This part sits between a robot's wrist body and the housing of its turning tool flange. It holds the fixed ring of the last reducer and clamps the flange bearing. Datum: wrist centre; s runs toward the tool; mm.

- Wrist body: 72 square face at s 64, Ø60 bore, four M5 threads on Ø86.
- Reducer's fixed ring: Ø60 × 6.5, tool-side face at s 65.6, twelve M3 screws on Ø54. A Ø43 cup turns inside it and runs on toward the tool.
- Output housing: 72 square face at s 70, Ø66 bore.
- Bearing outer ring: Ø66, face at s 84, under a 0.2 shim picked at assembly. It must be held without play.
- A Ø56 nut turns between s 79 and 84.
- Peak twist 30 N m; about 110 N m of tilting in a crash.
- Grease inside; 300 a year.

Three neighbours must share one axis here, so seats and spigot belong to one piece. It is milled from 6061-T6 in two set-ups.

The square plate is 6 mm thick, and the four corner screws pass through it. In its top a Ø60 seat, 1.6 mm deep, takes the reducer's ring. The other 4.9 mm of the ring stand up into the wrist's bore, so the ring itself centres the carrier. Below it, a web with a 46 mm bore clears the cup by 1.5 mm a side and is 10.4 mm thick, enough for the blind M3 threads.

A spigot of 65.99 mm enters the output housing and ends at s 83.84. With the 0.2 mm shim it is 0.04 mm too long, so tightening the corner screws nips the bearing's outer ring. Inside, the spigot is bored to 60 mm, 2 mm clear of the nut all round.

The model, in build123d:

```python
"""Spline carrier. The origin is the wrist centre and the tool lies toward -Z, so s = -z."""

import math
from typing import NamedTuple
from build123d import *

LEAD_IN = 0.5
NIP = 0.04
FIT_H6 = 0.01
PITCH = {3: 0.5, 4: 0.7, 5: 0.8, 6: 1, 8: 1.25, 10: 1.5, 12: 1.75, 16: 2}
CLEAR = {3: 3.4, 4: 4.5, 5: 5.5, 6: 6.6, 8: 9, 10: 11}
SQUARE = 72
SQUARE_CORNER = 5
SQUARE_BOLTS = 86
WRIST_FOOT = -64
CARRIER_LOW = -70
FLANGE_TOP = -79
FLANGE_BEARING_Z = -92
FLANGE_SHIM = (61, 0.2)
FLANGE_BEARING = (50, 66, 8)
SPLINE_D = 60
SPLINE_BOLTS = 54
SPLINE_Z = -65.6
CUP_D = 43


def polar(radius, angle):
    return radius * math.cos(math.radians(angle)), radius * math.sin(math.radians(angle))


def ring_of(circle, count, start=0, centre=(0, 0)):
    """Points on a bolt circle of that diameter."""
    return [(centre[0] + u, centre[1] + v) for u, v in (polar(circle / 2, start + 360 * k / count) for k in range(count))]


def way_of(way):
    return Vector(*[float(way[0] + "1") * (axis == way[1]) for axis in "XYZ"])


def facing(way, level, at=(0, 0)):
    """The plane that looks along way ("+X" to "-Z") at that level; at gives its origin in the two other axes."""
    origin = list(at)
    origin.insert("XYZ".index(way[1]), level)
    return Plane(tuple(origin), (0, 1, 0) if way[1] == "X" else (1, 0, 0), way_of(way))


def turned(corners, plane=Plane.XY):
    """A body of revolution about the plane's normal, from corners (radius, height)."""
    with BuildPart() as part:
        with BuildSketch(Plane(plane.origin, plane.x_dir, -plane.y_dir)):
            Polygon(*corners, align=None)
        revolve(axis=Axis(plane.origin, plane.z_dir))
    return part.part


def stepped(start, steps, bore=0):
    """Corners of a shaft or sleeve from its steps (diameter, end), with a lead-in at both ends."""
    edge = 0.3
    corners = [(bore / 2, start), (steps[0][0] / 2 - edge, start), (steps[0][0] / 2, start + edge)]
    for (d, end), (following, _) in zip(steps, steps[1:]):
        corners += [(d / 2, end), (following / 2, end)]
    d, end = steps[-1]
    return corners + [(d / 2, end - edge), (d / 2 - edge, end), (bore / 2, end)]


class Holes(NamedTuple):
    """A pattern of holes in the face that looks along way. depth: of full thread or diameter; sink: a counterbore's diameter and depth."""
    way: str
    level: float
    points: list
    d: float
    depth: float
    kind: str = "drill"  # or "tap", "ream"
    through: bool = False
    sink: tuple = (0, 0)
    fine: float = 0  # pitch of a fine thread

    @property
    def pitch(self):
        return self.fine or PITCH[self.d]

    @property
    def core(self):
        return round((self.d - self.pitch) * 20) / 20 if self.kind == "tap" else self.d

    @property
    def drilled(self):
        return self.depth + (0 if self.through else 2.5 * self.pitch if self.kind == "tap" else 0)

    def places(self, above=0):
        """Where the screws' heads bear, that far above the face or the counterbore's floor."""
        return [facing(self.way, self.level, point).offset(above - self.sink[1]).location for point in self.points]

    def cutter(self):
        corners = [(0, 1), *([(self.sink[0] / 2, 1), (self.sink[0] / 2, -self.sink[1])] if self.sink[0] else [])]
        corners += [(self.d / 2, -self.sink[1] if self.sink[0] else 1), (self.d / 2, -self.depth - self.through)]
        if self.drilled > self.depth:
            corners += [(self.core / 2, -self.depth), (self.core / 2, -self.drilled)]
        shape = turned([*corners, (0, corners[-1][1])])
        return [facing(self.way, self.level, point).location * shape for point in self.points]

    def threads(self):
        return [{"male": False, "d": self.d, "pitch": self.pitch, "from": place.position, "to": place.position - way_of(self.way) * self.depth} for place in self.places()]


class Seat(NamedTuple):
    """A stepped bore in the face that looks along way. steps: diameter and the level of its floor; fits: the diameters that are H7, with a lead-in."""
    way: str
    level: float
    at: tuple
    steps: list
    fits: tuple = ()

    def depths(self):
        return [(d, abs(floor - self.level)) for d, floor in self.steps]

    def cutter(self):
        corners, top = [(0, 0)], 0
        for d, depth in self.depths():
            corners += [(d / 2 + LEAD_IN, -top), (d / 2, -top - LEAD_IN)] if d in self.fits else [(d / 2, -top)]
            corners.append((d / 2, -depth))
            top = depth
        return [turned([(0, 1), (corners[1][0], 1), *corners[1:], (0, -top)], facing(self.way, self.level, self.at))]


def machine(*features, frame=Pos()):
    """Cuts holes and seats from the part that is being built; frame: of features on a slanted face."""
    for feature in features:
        add([frame * cutter for cutter in feature.cutter()], mode=Mode.SUBTRACT)


CORNER_BOLTS = ring_of(SQUARE_BOLTS, 4, 45)
FLANGE_BEARING_TOP = FLANGE_BEARING_Z + FLANGE_BEARING[2]
CARRIER_TOP_SEAT = Seat("+Z", WRIST_FOOT, (0, 0), [(SPLINE_D, SPLINE_Z), (CUP_D + 3, FLANGE_TOP + 3)], (SPLINE_D,))
CARRIER_END = FLANGE_BEARING_TOP + FLANGE_SHIM[1] - NIP
CARRIER_LOW_SEAT = Seat("-Z", CARRIER_END, (0, 0), [(FLANGE_BEARING[1] - 6, FLANGE_TOP + 3)])
SPLINE_HOLES = Holes("+Z", SPLINE_Z, ring_of(SPLINE_BOLTS, 12), 3, 7, "tap")
CARRIER_HOLES = Holes("+Z", WRIST_FOOT, CORNER_BOLTS, CLEAR[5], WRIST_FOOT - CARRIER_LOW, through=True)


def wrist_square():
    with BuildSketch() as square:
        RectangleRounded(SQUARE, SQUARE, SQUARE_CORNER)
    return square.sketch.face()


with BuildPart() as carrier:
    with BuildSketch(Plane.XY.offset(CARRIER_LOW)):
        add(wrist_square())
    extrude(amount=WRIST_FOOT - CARRIER_LOW)
    add(turned(stepped(CARRIER_END, [(FLANGE_BEARING[1] - FIT_H6, CARRIER_LOW + 1)])))
    machine(CARRIER_TOP_SEAT, CARRIER_LOW_SEAT, SPLINE_HOLES, CARRIER_HOLES)

result = carrier.part
```
